One axis of each universal joint in our small racing car's half-shafts needs a pivot pin. It passes through a steel block and carries the two nylon ears of a fork, which rock on it.

Measured from the joint's centre, the block reaches 4.5 mm each way and has a 4.00 mm bore. The ears lie from 4.65 to 8.5 mm on both sides, with 4.03 mm holes; nothing may stand out of them. The joint's second axis is a grooved steel pin, 2.5 mm across, driven through the block at right angles, exactly through the centre. It crosses your pin's path and may be used to lock it.

The joint passes 1 N m at most, at up to 3,300 rpm, dry and in dust. Your pin is pushed in last but one, through ear, block and ear. 80 a year.

Torque loads the two ends in opposite directions: 1 N m over 12.6 mm makes 79 N on each ear. Where the pin leaves the block, 1.8 mm from that force, it sees 23 MPa. The two bending moments cancel in the middle, so the cross hole for the grooved pin costs little there. That hole is 2.5 mm, and the grooved pin bites into it and locks the trunnion.

It is 16 mm long and ends 0.5 mm inside the ears. At 3.97 mm across it slides through block and ears by hand, and a 0.4 mm bevel on the leading end finds the bores. I turn it in one chucking from 42CrMo4, because the dry nylon should wear rather than the pin, and ream the cross hole.

CAD program (OpenSCAD, mm):

```openscad
// Trunnion. It runs right through the cross, and the grooved pin through both locks it.

$fn = 96;

LEAD_IN = 0.4;
CROSS = 9;
CROSS_PIN = 2.5;
CROSS_SPAN = 16;
TRUNNION_D = 3.97;

// Profile of (radius, z)
TRUNNION = [
    [0, -CROSS_SPAN / 2],
    [TRUNNION_D / 2 - LEAD_IN, -CROSS_SPAN / 2],
    [TRUNNION_D / 2, LEAD_IN - CROSS_SPAN / 2],
    [TRUNNION_D / 2, CROSS_SPAN / 2],
    [0, CROSS_SPAN / 2]
];

difference() {
    rotate_extrude() polygon(TRUNNION);
    rotate([0, 90, 0]) cylinder(d = CROSS_PIN, h = 2 * CROSS, center = true);
}
```
